This is the body of a 31 g indoor quadcopter that hits walls. Sizes are in mm from the floor under the battery, midway between the rotors.

- Motors at (±23, ±23), undersides 1.7 up. Each has three M1.4 screws from below on a 6.6 circle, one pointing outward. Shaft ends hang 1.5 below, 2.2 across.
- 31 mm propellers, blades about 12 up, each to be ringed.
- Rubber bushes of 2.75 bore at 18.0 from the centre, front, rear, left and right, seated 10.7 up. Camera-mount feet land there at 18.4, on 1.4 x 4 thread-forming screws.
- Control board, 28.6 square, corner forward, 11.4 to 12.4 up. Its motor plugs hang at (±10.6, ±6.1), down to 6.1.
- Battery 11.2 wide, 6.0 to 6.5 thick, centred 4.15 up. It slides in from the rear by hand and must resist 2 N.
- Knock: 8 N on one duct or two.
- 20,000 a year.

The knock decides the material. PP bends and springs back, and it is light, so I injection mould everything as one piece in a straight-pull mould.

Each ring has a 33 mm bore, about 1 mm clear of the blade tips, with a 1.1 mm wall 3.5 high. Three struts carry each motor pad and fork into six branches, so no stretch of ring over 70 degrees is unsupported. Bridges join neighbouring rings. The board posts stand on ties between the branches, with a shoulder for the bush and a 1.1 mm pilot hole.

The cradle holds the battery between four bowed leaf springs that close to 5.5 mm. The lower pair and the upper pair are staggered, so the mould forms them without slides. Hangers take the push of a battery change into the rings, through gussets 12 mm wide.

With a ring wall of 0.9 mm I estimate 19 MPa with the knock on two ducts and 39 on one, against 33 for PP. That wall would miss the knock on one duct by 18%: the ring would bend between two branches and keep a set. So the ring wall is 1.1 mm, with the extra on the outside. That brings the stress on one duct to 39 x (0.9 / 1.1)² = 26 MPa, adds 0.3 g and leaves 0.6 mm to the control board. A harder hit on one duct can still leave a set, so the frame is a spare part.

The part in CadQuery (millimetres):

```python
"""Frame. The nose points to -y, and left and right are as seen from the front."""

import cadquery as cq
from math import cos, hypot, radians, sin, sqrt, tan

ARM = 23
CORNERS = (0, 90, 180, 270)  # turns from the front right duct to the others
DRAFT, LEAD_IN = 0.7, 0.3
RING_BORE, RING_WALL, RING_Z, RING_H = 33, 1.1, 10.7, 3.5  # a wall of 0.9 would keep a set from 8 N on one duct
RING_R, RING_TOP = RING_BORE / 2, RING_Z + RING_H
BRIDGE_AT, BRIDGE_T, BRIDGE_ROOT = 26, 1, 0.8
PAD_Z, PAD_T, PAD_R, PAD_LOBE_R, PAD_HOLE = 0.6, 1.1, 3.4, 1.6, 3
PAD_TOP = PAD_Z + PAD_T
FOOT_PCD = 6.6
SCREW_HOLE = 1.6
STRUT_ANGLE, STEM_W, BRANCH_W, FORK_R, FORK_SPREAD, FORK_FILLET = -45, 1.9, 1.35, 11.3, 35, 1.8
BOWL_FLAT_R, RIB_R, RIB_TOP, STRUT_EDGE = 5, 17.8, 13.5, 0.3
BOWL_INSIDE = ((14.9, 4.4), 7.6)  # knee and bend radius of the struts' upper face
BOWL_OUTSIDE = ((15.8, 3.2), 8.3)
BOARD_HOLES = 25.5  # whoop board pattern
POST_AT = BOARD_HOLES / sqrt(2)
POST_D, POST_TOP, PILOT_D, PILOT_DEPTH, POST_CORE_D = 3, 18.4, 1.1, 4.4, 1.4
SEAT_D, SEAT_T, TIE_W, TIE_H, TIE_RISE_AT = 4.8, 1, 1.2, 2.7, 4
CELL_SLOT_W, CELL_SLOT_H, CRADLE_WALL, CRADLE_T, CRADLE_L = 11.5, 6.5, 1, 0.9, 22
CRADLE_W, CRADLE_TOP, CRADLE_WALL_L = CELL_SLOT_W + 2 * CRADLE_WALL, CELL_SLOT_H + 2 * CRADLE_T, CRADLE_L + 2
STRAP_W, STRAP_GAP, TOP_WINDOW, SHUT_OFF = 5, 0.8, 2, 4
STRAPS = ((CRADLE_L / 2 - STRAP_W, CRADLE_L / 2 - 0.15, 0, 1), (TOP_WINDOW / 2, CRADLE_L / 2 - STRAP_W - STRAP_GAP, CRADLE_TOP, -1))  # from y, to y, outer face, way to the cell
STRAP_BOW, STRAP_CREST, STRAP_RAMP = 0.5, 5, (0.7, 0.3)  # the straps are leaf springs, and close to 5.5: they hold a cell of 6.0 to 6.5 with 7 N or more
HANGER_AT, HANGER_T, HANGER_FOOT, HANGER_L, HANGER_RIB_AT = (6.25, -8.55), 1.05, 2.5, 6.4, 4.3
GUSSET_W, GUSSET_H = 12, 2.4  # under each ring, at its hanger
WELL_W, WELL_L, WELL_FLARE = 18.4, 19.4, 1.6
UP = cq.Vector(0, 0, 1)


def polar(radius, angle):
    return cq.Vector(radius * cos(radians(angle)), radius * sin(radians(angle)), 0)


def bar(start, end, width):
    """A round-ended strip, drawn at the height of the rings' lower edge."""
    way = end - start
    middle = (start + end) * 0.5 + UP * RING_Z
    return cq.Workplane(cq.Plane(middle, way, UP)).slot2D(way.Length + width, width)


def hanging(plan, depth):
    """A plan drawn at the height RING_Z, extruded downward with draft."""
    return plan.extrude(depth, taper=DRAFT).mirror("XY", (0, 0, RING_Z))


def across(plane, points, reach):
    """A polygon on a plane, extruded by reach to both sides."""
    return cq.Workplane(plane).workplane(offset=-reach).polyline(points).close().extrude(2 * reach)


def drafted_box(width, length, z0, z1, grow_x, grow_y):
    """A rectangle at z0 whose sides move out by grow_x and grow_y on the way to z1."""
    front, side = (
        across(plane, [(-half, z0), (half, z0), (half + grow, z1), (-half - grow, z1)], width + length)
        for plane, half, grow in (("XZ", width / 2, grow_x), ("YZ", length / 2, grow_y))
    )
    return front.intersect(side)


DUCT_AT = (ARM, -ARM, 0)


def bowl():
    """The room of one duct, above its struts."""
    knee, bend = BOWL_INSIDE
    section = (
        cq.Sketch()
        .polygon([(0, PAD_TOP), (BOWL_FLAT_R, PAD_TOP), knee, (RING_R, RING_Z), (0, RING_Z), (0, PAD_TOP)])
        .vertices(cq.selectors.NearestToPointSelector((*knee, 0)))
        .fillet(bend)
    )
    return cq.Workplane("XZ").placeSketch(section).revolve(360, (0, 0), (0, 1))


def well():
    """The room over the cradle, for the parts under the control board."""
    return drafted_box(WELL_W, WELL_L, CRADLE_TOP, RING_Z, 0.4, WELL_FLARE)


def tongue(y0, y1, z0, z1, width=CELL_SLOT_W):
    """One stretch of the cradle or its tunnel, drafted from z0 toward z1; its ends lean more, for the mould's halves meet there."""
    narrow, short = (-abs(z1 - z0) * tan(radians(angle)) for angle in (DRAFT, SHUT_OFF))
    return drafted_box(width + 0.1, y1 - y0, z0, z1, narrow, short).translate((0, (y0 + y1) / 2, 0))


def end_tongues():
    """The tunnel's stretches over the two lower straps."""
    inner, outer = STRAPS[1][1] + 0.05, CRADLE_WALL_L / 2
    return [tongue(inner, outer, CRADLE_TOP, 0), tongue(-outer, -inner, CRADLE_TOP, 0)]


def strap(start, end, z, way):
    """A leaf spring across the cradle, from its outer face at z; it is bowed toward the cell, and both edges have a lead-in."""
    half, (run, rise) = CELL_SLOT_W / 2, STRAP_RAMP
    bow = [(-half - 0.3, 0), (-half + 0.3, 0), (-STRAP_CREST / 2, STRAP_BOW), (STRAP_CREST / 2, STRAP_BOW), (half - 0.3, 0), (half + 0.3, 0)]
    crest, lean = CRADLE_T + STRAP_BOW, 0.05
    edge = ((start, 0), (end, 0), (end - lean, crest - rise), (end - run, crest), (start + run, crest), (start + lean, crest - rise))
    spring = across("XZ", [(x, z + way * h) for x, h in bow] + [(x, z + way * (h + CRADLE_T)) for x, h in bow[::-1]], CRADLE_L)
    return spring.intersect(across("YZ", [(y, z + way * h) for y, h in edge], CRADLE_W))


def strut_plan():
    """Outline of the motor pad and the three forked struts, at the height RING_Z."""
    fork, end = cq.Vector(FORK_R, 0, 0), polar(RING_R + RING_WALL, FORK_SPREAD)
    way = (end - fork).normalized()
    half, tip = cq.Vector(way.y, -way.x, 0) * (BRANCH_W / 2), end + way * 2
    armpit = fork - half + way * ((STEM_W / 2 + half.y) / way.y)
    crotch = fork + half - way * (half.y / way.y)
    side = [cq.Vector(0, STEM_W / 2, 0), armpit, tip - half, tip + half]
    outline = [(p.x, -p.y) for p in side] + [(crotch.x, 0)] + [(p.x, p.y) for p in side[::-1]]
    strut = (
        cq.Sketch()
        .polygon(outline + outline[:1])
        .vertices(cq.selectors.BoxSelector((1, -STEM_W, -1), (ARM, STEM_W, 1)))
        .fillet(FORK_FILLET)
    )
    # the first strut lies along x here, and the workplane below turns it to its place
    strut = cq.Workplane("XY").placeSketch(strut).extrude(-1)
    plate = (
        cq.Workplane("XY")
        .circle(PAD_R)
        .extrude(-1)
        .polarArray(FOOT_PCD / 2, 0, 360, 3)
        .circle(PAD_LOBE_R)
        .extrude(-1)
    )
    for turn in (0, 120, 240):
        plate = plate.union(strut.rotate((0, 0, 0), (0, 0, 1), turn))
    near = BOWL_FLAT_R + 1
    plan = (
        cq.Sketch()
        .face(plate.faces(">Z").wires().val())
        .vertices(cq.selectors.BoxSelector((-near, -near, -1), (near, near, 1)))
        .fillet(0.8)
    )
    return cq.Workplane(cq.Plane((0, 0, RING_Z), polar(1, STRUT_ANGLE), UP)).placeSketch(plan)


def duct():
    """Ring, three forked struts and motor pad, about the rotor's axis."""
    knee, bend = BOWL_OUTSIDE
    lean = RING_H * tan(radians(DRAFT))
    plan = strut_plan()
    section = (
        cq.Sketch()
        .polygon([(0, PAD_Z), (BOWL_FLAT_R + 0.5, PAD_Z), knee, (RIB_R, RING_Z), (0, RING_Z), (0, PAD_Z)])
        .vertices(cq.selectors.BoxSelector((1, 0, -1), (RIB_R, RING_Z - 1, 1)))
        .fillet(bend)
    )
    struts = (
        cq.Workplane("XZ")
        .placeSketch(section)
        .revolve(360, (0, 0), (0, 1))
        .intersect(hanging(plan, RING_Z))
    )
    underside = [f.Edges() for f in struts.faces().vals() if f.normalAt().z < -0.05]
    edges = [e for group in underside for e in group]
    rim = [e for e in edges if sum(e.isSame(other) for other in edges) == 1]
    middles = [(e, e.positionAt(0.5)) for e in rim]
    struts = struts.newObject([e for e, p in middles if hypot(p.x, p.y) < FORK_R]).fillet(STRUT_EDGE).cut(bowl())

    # each branch runs up the ring's outside as a rib
    ribs = (
        cq.Workplane("XZ")
        .polyline([(RING_R + 0.4, RING_Z), (RIB_R, RING_Z), (RIB_R - 0.15, RIB_TOP - 0.4), (RING_R + 0.4, RIB_TOP + 0.3)])
        .close()
        .revolve(360, (0, 0), (0, 1))
        .intersect(plan.extrude(RING_H, taper=DRAFT))
    )
    wall = (
        cq.Sketch()
        .polygon([(RING_R, RING_Z), (RING_R + RING_WALL, RING_Z), (RING_R + RING_WALL - lean, RING_TOP), (RING_R + lean, RING_TOP), (RING_R, RING_Z)])
        .vertices(">Y")
        .fillet(0.25)
    )
    ring = cq.Workplane("XZ").placeSketch(wall).revolve(360, (0, 0), (0, 1))
    return (
        struts.union(ribs)
        .union(ring)
        .cut(cq.Workplane("XY").circle(PAD_HOLE / 2).extrude(PAD_TOP))
        .cut(cq.Workplane("XY").polarArray(FOOT_PCD / 2, STRUT_ANGLE, 360, 3).circle(SCREW_HOLE / 2).extrude(PAD_TOP))
    )


def link():
    """Bridge and board post between the two front ducts."""
    ducts = [(ARM, -ARM), (-ARM, -ARM)]
    plan = (
        cq.Sketch()
        .push([(0, -BRIDGE_AT)])
        .rect(ARM, BRIDGE_T)
        .push(ducts)
        .circle(RING_R + RING_WALL - 0.15)
        .clean()
        .reset()
        .vertices(cq.selectors.BoxSelector((-ARM / 2, -BRIDGE_AT - 1, -1), (ARM / 2, -BRIDGE_AT + 1, 1)))
        .fillet(BRIDGE_ROOT)
        .reset()
        .push(ducts)
        .circle(RING_R + 0.3, mode="s")
        .push([(0, -BRIDGE_AT)])
        .rect(ARM, 4, mode="i")
        .reset()
    )
    part = cq.Workplane("XY", origin=(0, 0, RING_Z)).placeSketch(plan).extrude(RING_H - 0.05, taper=DRAFT)

    # a tie runs from the post's seat to the nearest branch on each side
    seat = cq.Vector(0, -POST_AT, 0)
    end = cq.Vector(ARM, -ARM, 0) + polar(RING_R + 0.3, STRUT_ANGLE - 120 - FORK_SPREAD)
    for side in (1, -1):
        way = cq.Vector(side * end.x, end.y, 0) - seat
        rise = [(TIE_RISE_AT, RING_Z), (way.Length, RING_Z), (way.Length, RIB_TOP - 0.5)]
        part = (
            part.union(hanging(bar(seat, seat + way * 0.96, TIE_W), TIE_H))
            .union(across(cq.Plane(seat, way, way.cross(UP)), rise, TIE_W / 2 - 0.1))
        )

    tip = POST_D / 2 - (POST_TOP - RING_Z) * tan(radians(DRAFT))
    post = (
        cq.Workplane("YZ", origin=(0, -POST_AT, 0))
        .polyline([
            (0, RING_Z - TIE_H), (POST_D / 2 - 0.1, RING_Z - TIE_H), (POST_D / 2, RING_Z - SEAT_T), (SEAT_D / 2 - 0.1, RING_Z - SEAT_T), (SEAT_D / 2, RING_Z),
            (POST_D / 2, RING_Z), (tip, POST_TOP - LEAD_IN), (tip - 0.15, POST_TOP), (0, POST_TOP),
        ])
        .close()
        .revolve(360, (0, 0), (0, 1))
    )
    pilot = cq.Solid.makeCone(PILOT_D / 2 - 0.02, PILOT_D / 2 + 0.02, PILOT_DEPTH, cq.Vector(0, -POST_AT, POST_TOP - PILOT_DEPTH), UP)
    return part.union(post).cut(cq.Workplane(obj=pilot)).cut(post_core())


def post_core():
    """The front post is cored from below, up to its pilot hole."""
    return (
        cq.Workplane("XY", origin=(0, -POST_AT, RING_Z - TIE_H))
        .circle(POST_CORE_D / 2)
        .extrude(POST_TOP - PILOT_DEPTH - RING_Z + TIE_H, taper=DRAFT)
    )


def gusset(start, way):
    """The ring's wall runs down on both sides of a hanger, and takes the push of the cell from it"""
    wall = hanging(cq.Workplane("XY", origin=(ARM, -ARM, RING_Z)).circle(RING_R + RING_WALL), GUSSET_H)
    return wall.intersect(
        cq.Workplane(cq.Plane(start, UP.cross(way), way))
        .polyline([(-GUSSET_W / 2, RING_Z), (0, RING_Z - GUSSET_H), (GUSSET_W / 2, RING_Z)])
        .close()
        .extrude(2 * HANGER_L)
    )


def cradle():
    """Two walls, two sprung straps under the cell and two over it, hung from the four rings."""
    start, way = cq.Vector(*HANGER_AT, 0), polar(1, -45)
    side = [(-1, HANGER_FOOT - 1), (HANGER_L + 1, RING_Z - 1), (HANGER_L + 1, RING_Z), (-1, RING_Z)]
    rib = bar(start + way * (HANGER_RIB_AT + 0.6), start + way * (HANGER_RIB_AT + 0.9), HANGER_T - 0.1)
    hanger = (
        hanging(bar(start, start + way * HANGER_L, HANGER_T), RING_Z)
        .intersect(across(cq.Plane(start, way, way.cross(UP)), side, 2))
        .union(gusset(start, way))
        .cut(well())
        .cut(bowl().translate(DUCT_AT))
        .union(rib.extrude(RIB_TOP - RING_Z, taper=DRAFT))
    )
    part = (
        tongue(-CRADLE_WALL_L / 2, CRADLE_WALL_L / 2, CRADLE_TOP, 0, CRADLE_W)
        .edges("|Y and <Z")
        .fillet(0.5)
        .union(hanger)
        .union(hanger.mirror("YZ"))
        .union(hanger.mirror("XZ"))
        .union(hanger.rotate((0, 0, 0), (0, 0, 1), 180))
    )
    middle = CRADLE_L / 2 - STRAP_W - 0.05
    for room in (*end_tongues(), tongue(-middle, middle, 0, CRADLE_TOP)):
        part = part.cut(room)
    for y0, y1, z, inward in STRAPS:
        part = part.union(strap(y0, y1, z, inward)).union(strap(-y1, -y0, z, inward))
    return part


def make_frame():
    one_duct, one_link = duct().val(), link().val()
    frame = cq.Workplane("XY")
    for turn in CORNERS:
        corner = cq.Location((0, 0, 0), (0, 0, 1), turn)
        pieces = [one_duct.moved(corner * cq.Location(DUCT_AT)), one_link.moved(corner)]
        frame = frame.union(cq.Workplane("XY").newObject(pieces))
    return frame.union(cradle())


result = make_frame()
```
